The moving member of a 25 kN jack: a nut turns inside the jack, and this screw slides through and carries a rod eye. Datum: the face where the eye bears on it.

- Nut: Tr30x6, right hand, 76 mm long.
- Guides: two bushes, 30.2 mm bore, each ending 2 mm inside one of the jack's outer ends. Those ends are 165 mm apart.
- Stroke at least 250 mm with both bushes engaged, starting with the eye against the jack. Drawn in, up to 330 mm may stand out behind.
- Eye: M20x1.5 hole, 49 mm deep, tightened to 100 Nm. Two M12 set screws with 8 mm cup points press inwards 32 mm from the datum, at whatever angle the eye stops. Its pin is 87 mm from the datum.
- 25 kN push and pull, 84 Nm. Treat the pin end as free.
- Indoors, greased.
- Yearly need: 1,500.

The nut fixes the thread, the stroke sets the length, and buckling has to be checked. At 452 mm, the screw gives 452 - 165 = 287 mm of stroke. The free length to the pin is then 376 mm, and the 23 mm root buckles at π² x 210,000 x 13,700 / (4 x 376²) = 50 kN, twice the load.

It is turned from C45 bright bar. The Tr30x6 thread is cut between collet and tailstock, and the stud is turned last. At 20 mm the stud lies below the thread's root, so no groove marks it.

The stud is 46 mm long, with a 17.6 mm relief behind its thread. A plain land of the same diameter, from 26 to 38 mm, gives the cup points a surface to bite at any angle. Clamp and full pull together put at most 50,000 / 243 = 206 MPa on these sections.

The tail tapers to 22 mm, below the root, to enter the nut easily.

The model, in build123d:

```python
"""Lifting screw. z = 0 at the shoulder; the stud for the eye points to -Z."""

from math import radians, tan
from build123d import *

SCREW_D, LEAD, TR_ANGLE = 30, 6, 30
SCREW_ROOT = 23
TR_TIP = 2  # width of the groove's floor
SCREW_L, SCREW_CHAMFER, TAIL_D, TAIL_L = 452, 1, 22, 2  # the tail is chamfered to below the root
REACH = 198  # middle of the jack to the shoulder, as assembled; here it only sets the angle at which the thread starts
STUD_D = 20
STUD_L = 46
STUD_CHAMFER = 1.5
STUD_RELIEF_D, STUD_RELIEF_L = 17.6, 4
LAND_AT, LAND_L = 32, 12


def section(*points):
    """The half section of a turned shape, from points (diameter, z)."""
    return Face(Wire.make_polygon([(d / 2, 0, z) for d, z in points]))


def both_ends(half):
    """An outline and its mirror image about z = 0."""
    return half + [(d, -z) for d, z in reversed(half)]


def helical_groove(floor_d, mouth_d, floor_w, angle, lead, start, turns):
    """Turns of a right-hand thread groove about Z; the first begins on +X at z = start."""
    mouth_w = floor_w + abs(mouth_d - floor_d) * tan(radians(angle / 2))
    groove = section(*both_ends([(floor_d, floor_w / 2), (mouth_d, mouth_w / 2)]))
    turn = Solid.sweep(groove, Edge.make_helix(lead, lead, floor_d / 2), is_frenet=True)
    return [Pos(Z=start + k * lead) * turn for k in range(turns)]


thread = helical_groove(SCREW_ROOT, SCREW_D + 1, TR_TIP, TR_ANGLE, LEAD, (REACH + LEAD / 2) % LEAD - 2 * LEAD, SCREW_L // LEAD + 3)
with BuildPart() as screw:
    revolve(section((0, 0), (SCREW_D - 2 * SCREW_CHAMFER, 0), (SCREW_D, SCREW_CHAMFER),
                    (SCREW_D, SCREW_L - TAIL_L), (TAIL_D, SCREW_L), (0, SCREW_L)))
    add(thread, mode=Mode.SUBTRACT)
    revolve(section((0, 0), (STUD_RELIEF_D, 0), (STUD_RELIEF_D, -STUD_RELIEF_L), (STUD_D, -STUD_RELIEF_L),
                    (STUD_D, STUD_CHAMFER - STUD_L), (STUD_D - 2 * STUD_CHAMFER, -STUD_L), (0, -STUD_L)))
    with BuildSketch(Plane.XZ):
        with Locations((STUD_RELIEF_D / 2, -LAND_AT)):
            Rectangle(STUD_D, LAND_L, align=(Align.MIN, Align.CENTER))
    revolve(mode=Mode.SUBTRACT)

result = screw.part
```
